- Join a robot joint's turning output to the thin cast shell of the link that it moves.
- Datum: the shell's mouth plane; depths run into the shell.
- Shell: bored 114.4 mm, 32 mm deep, 118 mm outside. The joint is bonded, with 0.2 mm of glue all round.
- Output: a bearing and gear, 110 mm across, stand in the mouth. They end in a 109.97 mm flange from 17.5 to 21.5 mm deep, which must be centred.
- Eight M4 screws on a 102 mm circle come through the flange, the first at 22.5°. Six reach 7 mm past it; the two at 22.5° and 337.5° reach 10 mm. A 4 mm dowel at 9° reaches 6 mm past it.
- Cables leave through the middle, and a thin sensor lead leaves 38 mm from the axis.
- A fixed light ring, 117 mm inside, ends 0.7 mm before the mouth.
- Loads: 157 N m at peak, 650 N m in a stop strike.
- 80 a year; the arm carries the mass.

The shell is too thin for threads, so this ring brings them: a sleeve for the glue and a thick end for the screws, turned from 6061-T6 tube and anodised.

The sleeve is 114 mm across and bonded over 30 mm. In a strike the glue sees 650,000 / (57 × π × 114 × 30) = 1.1 MPa. A rim 115.6 mm across catches the shell's edge and sets the depth, still clear of the light ring. Beside the bearing the sleeve is only 1.3 mm thick.

A 110 mm recess centres the output flange. Behind it lies an 8.5 mm thick ring, open to 92 mm, with eight M4 threads and a reamed dowel hole. At 5 kN a screw, friction holds about 300 N m, nearly twice the peak. In a strike the dowel takes the rest, 6.7 kN, or 280 MPa on 4 × 6 mm.

Seven pockets between the screws, 5.5 mm deep, save mass. The eighth space keeps its metal for the dowel.

CAD program (CadQuery, mm):

```python
"""Large output insert. Bonded into the link that a drive turns; it centres the output flange and takes the output's screws.
The mouth plane of that link's shell is z = 22, and depths run toward +z."""

import math
import cadquery as cq

SEAT_WALL = 1.8
GLUE_GAP = 0.2
BEAD = 1.2
EDGE = 0.3  # lead-in chamfer
SLEEVE_WALL = 1.3
FLANGE_T = 4
INSERT_POCKET_PCD, INSERT_POCKET, INSERT_POCKET_ARC, INSERT_FLOOR = 103, 8, 25, 3  # pockets between the screws lighten the large insert
DOWEL_AT = 9


class Drive:
    """One size of drive. z runs along the axis toward the output, from the mouth of the link that holds the motor."""

    def __init__(s, skin, band, z_gear, n, screw, pin, spline_w, flex_t, gear, roller_w, output_pcd):
        s.skin, s.band, s.gear = skin, band, gear
        s.n, s.screw, s.pin, s.output_pcd = n, screw, pin, output_pcd
        s.seat = s.skin - 2 * SEAT_WALL
        s.sleeve = s.seat - 2 * GLUE_GAP
        # toward the output
        s.z_inner = z_gear + spline_w
        s.z_outer = s.z_inner + 1.5
        s.z_flex = s.z_outer + roller_w
        s.z_flange = s.z_flex + flex_t
        s.z_insert = s.z_flange + FLANGE_T
        s.z_insert_end = s.z_insert + 2 * s.screw + 0.5


def polar(r, angle):
    return r * math.cos(math.radians(angle)), r * math.sin(math.radians(angle))


LARGE = Drive(
    skin=118, band=22, z_gear=9,
    n=8, screw=4, pin=4,
    spline_w=10, flex_t=3,  # strain wave gear
    gear=110, roller_w=16, output_pcd=102)  # crossed roller bearing


def arc_slot(pcd, width, angle, z, height):
    """A round-ended band along a bolt circle, with its middle on +x."""
    inner, outer = (pcd - width) / 2, (pcd + width) / 2
    return (
        cq.Workplane("XY", origin=(0, 0, z))
        .moveTo(*polar(outer, -angle / 2))
        .threePointArc((outer, 0), polar(outer, angle / 2))
        .tangentArcPoint(polar(inner, angle / 2), relative=False)
        .threePointArc((inner, 0), polar(inner, -angle / 2))
        .tangentArcPoint(polar(outer, -angle / 2), relative=False)
        .close()
        .extrude(height)
    )


def insert_section(s):
    r, stop = s.sleeve / 2, s.skin / 2 - 1.2
    end = s.z_insert_end
    outside = [(stop, s.band - BEAD), (stop, s.band), (r, s.band), (r, end - 0.5), (r - 0.5, end)]
    relief = [(r - SLEEVE_WALL, s.band - BEAD), (r - SLEEVE_WALL, s.z_flange),
              (s.gear / 2 + 0.5, s.z_flange), (s.gear / 2, s.z_flange + 0.5)]
    bore = s.output_pcd / 2 - s.screw - 1
    inside = [*relief, (s.gear / 2, s.z_insert), (bore, s.z_insert), (bore, end - EDGE), (bore + EDGE, end)]
    return outside + inside[::-1]


def insert_holes(s):
    depth = s.z_insert_end - s.z_insert
    plane = cq.Workplane("XY", origin=(0, 0, s.z_insert))
    screws = plane.polarArray(s.output_pcd / 2, 180 / s.n, 360, s.n).circle(s.screw / 2).extrude(depth)
    dowel = plane.pushPoints([polar(s.output_pcd / 2, DOWEL_AT)]).circle(s.pin / 2).extrude(depth)
    return screws.union(dowel)


s = LARGE

result = (
    cq.Workplane("XZ")
    .polyline(insert_section(s))
    .close()
    .revolve(360, (0, 0, 0), (0, 1, 0))
    .cut(insert_holes(s))
)

pocket = arc_slot(INSERT_POCKET_PCD, INSERT_POCKET, INSERT_POCKET_ARC, s.z_insert + INSERT_FLOOR, s.z_insert_end - s.z_insert)
for k in range(1, s.n):
    result = result.cut(pocket.rotate((0, 0, 0), (0, 0, 1), k * 360 / s.n))
```
